- Needed: 12,000 a year, as the wall between a servo motor's housing and its encoder cover. Datum: housing joint, plus rearward; cover joint at 9 mm; x across, y up.
- Housing and cover: both have 48 mm bores, at least 5 mm deep, with O-rings 45 x 1.5, and share a 2 mm dowel at (-9.8, -24.9).
- M3 screws end in it: from the front at (±13.8, 23.4), (±23.4, -13.8); from the rear at (±24.6, 14.3), (±14.3, -24.6).
- Bearing 8 x 22 x 7 from -1.7 to 5.3 mm, fixed by a circlip in front and a 0.2 mm shim behind. 52 N radial, 75 N thrust.
- Brake, 2 N·m: face at -4.5 mm, spigot 21.98 x 1.2, three M2.5 screws on a 35 mm circle at 22°, 142°, 255°.
- Leads pass at 90° (three at 19.2 mm radius, two at 15.8 mm) and at 46° (two at 19.2 mm).
- Encoder's spring plate: M2.5 at (±20.5, 0), seat at 13.5 mm.
- One M3 earth terminal.

The bearing fixes the shaft lengthwise and the brake's gap depends on it, so bearing and brake share one 22.02 mm bore, turned from the brake's face. The brake's spigot sits in its mouth, and the shoulder at 5.5 mm takes shim and bearing.

A die casting in A380 suits the many pockets and bosses at this volume. The brake bolts to a web 3.5 mm thick, which also holds the circlip's groove. Behind it the plate is cored out round a 27 mm hub, leaving two bosses for the spring plate and a bridge from hub to rim for the earth screw. The earth spot is faced to bare metal.

Two cast windows, 8 and 4.5 mm wide, keep the power leads apart from the sensor's. A spigot with an O-ring groove on each side centres and seals both neighbours. The eight M3 threads for the neighbours' screws run right through the 9 mm body, so they need no blind tapping.

The model, in CadQuery:

```python
"""Rear plate."""

import math
import cadquery as cq


def slope(degrees):
    return math.tan(math.radians(degrees))


def polar(radius, degrees):
    return radius * math.cos(math.radians(degrees)), radius * math.sin(math.radians(degrees))


FRAME = 55
LAND = 17  # half the width of each side, between the corner reliefs
RELIEF_R = 5.3  # room for the heads of the mounting bolts
FLUTE_Y, FLUTE_R, FLUTE_DEPTH = 8.1, 5.1, 1.8  # two flutes in each side; the underside is flat
EDGE_R = 0.5
DRAFT, CORE_DRAFT = 1, 2  # degrees on the die castings, outside and inside
CAST_R, POCKET_R, FLOOR_R = 1, 1.3, 0.7  # inside corners of the castings
LEAD_IN = 0.5
BORE = 48
SPIGOT_D, SPIGOT_L, SPIGOT_INSIDE_D = BORE - 0.03, 4.5, 42.8
SEAL_GROOVE_D, SEAL_GROOVE_W, SEAL_LAND = 45.7, 2, 1
M3 = 3
M3_PITCH = 0.5
M25, M25_CLEAR, M25_PITCH = 2.5, 2.9, 0.45
TIE_OUT = 23.4
TIE_ALONG = 13.8
TIE_HOLES = [(TIE_ALONG, TIE_OUT), (-TIE_ALONG, TIE_OUT), (-TIE_OUT, -TIE_ALONG), (TIE_OUT, -TIE_ALONG)]
COVER_OUT = 24.6
COVER_ALONG = 14.3
COVER_HOLES = [(COVER_OUT, COVER_ALONG), (-COVER_OUT, COVER_ALONG), (-COVER_ALONG, -COVER_OUT), (COVER_ALONG, -COVER_OUT)]
DOWEL_HOLE = (-9.8, -24.9)
DOWEL_D = 2
FLANGE_T = 9
SHIM_T = 0.2
CORE_PIN_D, CORE_PIN_L = 2.8, 6  # blind cores that keep the thick lands sound
HOUSING_L = 94
PLATE_AT, PLATE_T = FLANGE_T + HOUSING_L, 9
REAR_BEARING, REAR_SEAT_D, REAR_BEARING_AT = (8, 22, 7), 22.02, 101.3  # 608 C3
REAR_BEARING_END = REAR_BEARING_AT + REAR_BEARING[2]
REAR_CLIP = (23, 1.1, 1, 4.2, 2.5, 5.1)  # DIN 472 22
REAR_CLIP_AT, REAR_SHOULDER_AT = REAR_BEARING_AT - REAR_CLIP[2], REAR_BEARING_END + SHIM_T
PLATE_WEB, PLATE_HUB_D, PLATE_HUB_HOLE, PLATE_HUB_AT, PLATE_HUB_FACE_D = 3.5, 27, 17, 111.5, 33
POWER_ANGLE, SENSOR_ANGLE = 90, 46  # the power leads and the thermistor's leads each have a way of their own
WINDOWS, WINDOW_LOW, WINDOW_HIGH, WINDOW_R = {POWER_ANGLE: 8, SENSOR_ANGLE: 4.5}, 14.8, 20.8, 1.5  # angle: width
BOSS_D = 6.2
PLATE_THREAD_L = 6.5
EARTH_HOLE = (12.2, -12.2)
EARTH_ANGLE = -45
EARTH_SPOT_D = 7
BRAKE_HOLES = [polar(17.5, a) for a in (22, 142, 255)]
TETHER_R = 20.5
TETHER_HOLES = [(TETHER_R, 0), (-TETHER_R, 0)]


def turned(points):
    """A closed outline of (radius, z) points, revolved about the z axis."""
    return cq.Workplane("XZ").polyline(points).close().revolve(360, (0, 0, 0), (0, 1, 0))


def pegs(places, d, start, length):
    """Upright cylinders at the places given."""
    return cq.Workplane("XY", origin=(0, 0, start)).pushPoints(places).circle(d / 2).extrude(length)


def spigot(root, way):
    """The outside of a spigot with its O-ring groove, from the root to the tip."""
    r, groove = SPIGOT_D / 2, SEAL_GROOVE_D / 2
    steps = [(r, 0), (r, SEAL_LAND), (groove, SEAL_LAND), (groove, SEAL_LAND + SEAL_GROOVE_W), (r, SEAL_LAND + SEAL_GROOVE_W),
             (r, SPIGOT_L - LEAD_IN), (r - LEAD_IN, SPIGOT_L)]
    return [(x, root + way * z) for x, z in steps]


def tapped(places, d, pitch, depth, start=0, way=1):
    """Blind threads, with the core hole that goes on under them."""
    core, floor = (d - pitch) / 2, depth + 2 * pitch
    steps = [(0, 0), (d / 2, 0), (d / 2, depth), (core, depth), (core, floor), (0, floor + 0.6 * core)]
    hole = turned([(r, start + way * z) for r, z in steps]).val()
    return cq.Workplane("XY").pushPoints(places).eachpoint(lambda loc: hole.moved(loc))


def body_outline():
    """The fluted square with relieved corners that housing, rear plate and cover foot share."""
    rim = FRAME / 2 - 0.01
    return (
        cq.Sketch()
        .rect(FRAME, FRAME)
        .rarray(2 * LAND + FRAME, 2 * LAND + FRAME, 2, 2)
        .rect(FRAME, FRAME, mode="s")
        .reset()
        .vertices()
        .filter(lambda v: max(abs(v.X), abs(v.Y)) < rim)
        .fillet(RELIEF_R)
        .reset()
        .rarray(FRAME + 2 * (FLUTE_R - FLUTE_DEPTH), 2 * FLUTE_Y, 2, 2)
        .circle(FLUTE_R, mode="s")
        .reset()
        .clean()
        .vertices()
        .filter(lambda v: max(abs(v.X), abs(v.Y)) > rim)
        .fillet(EDGE_R)
        .reset()
    )


def core_pins(places, face, way):
    """Drafted blind holes in a joint face, under the next piece's lands; they start a little outside it."""
    r, lean = CORE_PIN_D / 2, slope(CORE_DRAFT)
    steps = [(0, -1), (r + lean, -1), (r - CORE_PIN_L * lean, CORE_PIN_L), (0, CORE_PIN_L)]
    pin = turned([(x, face + way * z) for x, z in steps]).val()
    return cq.Workplane("XY").pushPoints(places).eachpoint(lambda loc: pin.moved(loc))


def plate_well(z, hub=True):
    """The cored pocket of the rear plate at a height z: bosses for the spring plate, and lower down the hub and the earth bridge."""
    lean = (PLATE_T + SPIGOT_L - z) * slope(CORE_DRAFT)
    well = (
        cq.Sketch()
        .circle(SPIGOT_INSIDE_D / 2 - lean)
        .push(TETHER_HOLES)
        .circle(BOSS_D / 2 + lean, mode="s")
        .reset()
    )
    if hub:
        well = (
            well.circle(PLATE_HUB_D / 2 + lean, mode="s")
            .push([EARTH_HOLE])
            .rect(2 * BOSS_D, BOSS_D + 2 * lean, EARTH_ANGLE, mode="s")  # a bridge from hub to rim takes the earth screw
            .reset()
        )
    # the corners, without the seams of the circles
    return well.clean().vertices().filter(lambda v: abs(v.Y) > 1e-6).fillet(POCKET_R + LEAD_IN - lean).reset()


def plate_pocket():
    """What the die cores out of the rear plate: the pocket, and the windows for the leads."""
    floor, step, top = PLATE_WEB - SPIGOT_L, PLATE_HUB_AT + LEAD_IN - PLATE_AT, PLATE_T + SPIGOT_L + 1
    lower = (
        cq.Workplane("XY", origin=(0, 0, floor))
        .placeSketch(plate_well(floor), plate_well(step).moved(cq.Location((0, 0, step - floor))))
        .loft(ruled=True)
        .faces("<Z")
        .edges()
        .fillet(FLOOR_R)
    )
    upper = (
        cq.Workplane("XY", origin=(0, 0, step))
        .placeSketch(plate_well(step, hub=False), plate_well(top, hub=False).moved(cq.Location((0, 0, top - step))))
        .loft(ruled=True)
    )
    outline = cq.Sketch()
    for angle, width in WINDOWS.items():
        outline = outline.push([polar((WINDOW_LOW + WINDOW_HIGH) / 2, angle)]).rect(WINDOW_HIGH - WINDOW_LOW, width, angle)
    outline = outline.reset().vertices().fillet(WINDOW_R).reset().circle(WINDOW_HIGH, mode="i").clean()
    windows = (
        cq.Workplane("XY", origin=(0, 0, floor + CAST_R))
        .placeSketch(outline)
        .extrude(-PLATE_WEB - CAST_R - 1, taper=CORE_DRAFT)
    )
    return lower.union(upper, clean=False).union(windows, clean=False)


def plate_cores():
    x, y = DOWEL_HOLE
    return core_pins([(-x, y), (-x, -y), (x, -y)], 0, 1)


face, end, seat = -SPIGOT_L, PLATE_T + SPIGOT_L, REAR_SEAT_D / 2
shoulder, hub_end = REAR_SHOULDER_AT - PLATE_AT, PLATE_HUB_AT - PLATE_AT

plate = cq.Workplane("XY").placeSketch(body_outline()).extrude(PLATE_T, taper=DRAFT)
# a spigot on each side
plate = plate.union(turned([(0, face), *spigot(0, -1)[::-1], *spigot(PLATE_T, 1), (0, end)]))
plate = plate.cut(plate_cores())
# bearing seat, which also centres the brake, and the faced end of the hub
plate = plate.cut(
    turned([(0, face), (seat + LEAD_IN, face), (seat, face + LEAD_IN), (seat, shoulder), (PLATE_HUB_HOLE / 2, shoulder),
            (PLATE_HUB_HOLE / 2, hub_end), (PLATE_HUB_FACE_D / 2, hub_end), (PLATE_HUB_FACE_D / 2, end), (0, end)])
)
plate = plate.cut(pegs([(0, 0)], REAR_CLIP[0], REAR_CLIP_AT - PLATE_AT, REAR_CLIP[1]))  # for the circlip
plate = plate.cut(pegs([EARTH_HOLE], EARTH_SPOT_D, hub_end, end - hub_end))  # bare spot for the earth lug
plate = plate.cut(pegs(TIE_HOLES + COVER_HOLES, M3, 0, PLATE_T))
plate = plate.cut(pegs([DOWEL_HOLE], DOWEL_D, 0, PLATE_T))
# holes for the brake's screws, and threads for the earth lug and the encoder's spring plate
plate = plate.cut(pegs(BRAKE_HOLES, M25_CLEAR, face, PLATE_WEB + 1))
plate = plate.cut(tapped([EARTH_HOLE], M3, M3_PITCH, PLATE_THREAD_L, hub_end, -1))
plate = plate.cut(tapped(TETHER_HOLES, M25, M25_PITCH, PLATE_THREAD_L, end, -1))
plate = plate.cut(plate_pocket(), clean=False)

result = plate
```
